In each wing of a survey drone a small servo lies on its flank in a plastic frame, and this part holds it down. The case is 22.8 mm long and 12 mm high. Beyond its two ends stand bosses of 4.4 mm diameter, 27.8 mm apart, for 2.2 mm thread-forming screws; their tops are 0.25 mm lower than the top of the case. The servo's peak torque of 0.3 N m tries to lift one end of the case with about 13 N. The bay is 37 mm long in this direction. The servo must come out for repair, and 3,000 of these parts are needed a year.

The part has to press on the case before it meets the bosses, and stay stiff between the screws. A flat strip does that: the bosses are 0.25 mm low, so tightening the screws always clamps the servo.

I use 1.52 mm aluminium sheet, laser cut to a slot-shaped outline 35 × 8 mm. That leaves 1 mm at each end of the bay, and the round ends need no further work than tumbling.

The screws stand 2.5 mm outside the case. With 13 N at one end the bending moment at the case's edge is 33 N mm; over 8 × 1.52² / 6 = 3.1 mm³ that is 11 MPa, far below what the sheet bears. The two holes are 2.4 mm, a free fit for the screws, and 2.8 mm of metal remain on each side of them. Two screws release the servo from its frame.

The model, in CadQuery:

```python
"""Servo strap. x runs along the servo's shaft from the underside of its ears, y along the case from its middle, z up from the top of the case."""

import cadquery as cq

SHEET = 1.52
TAPPING_CLEAR = 2.4
SERVO_PITCH = 27.8
SERVO_BOSS_W = -7.5
SERVO_STRAP = (35, 8)
SERVO_BOSSES = [(SERVO_BOSS_W, way * SERVO_PITCH / 2) for way in (-1, 1)]

strap = (
    cq.Workplane("XY")
    .center(SERVO_BOSS_W, 0)
    .slot2D(*SERVO_STRAP, angle=90)
    .extrude(SHEET)
    .cut(
        cq.Workplane("XY")
        .pushPoints(SERVO_BOSSES)
        .circle(TAPPING_CLEAR / 2)
        .extrude(SHEET)
    )
)

result = strap
```
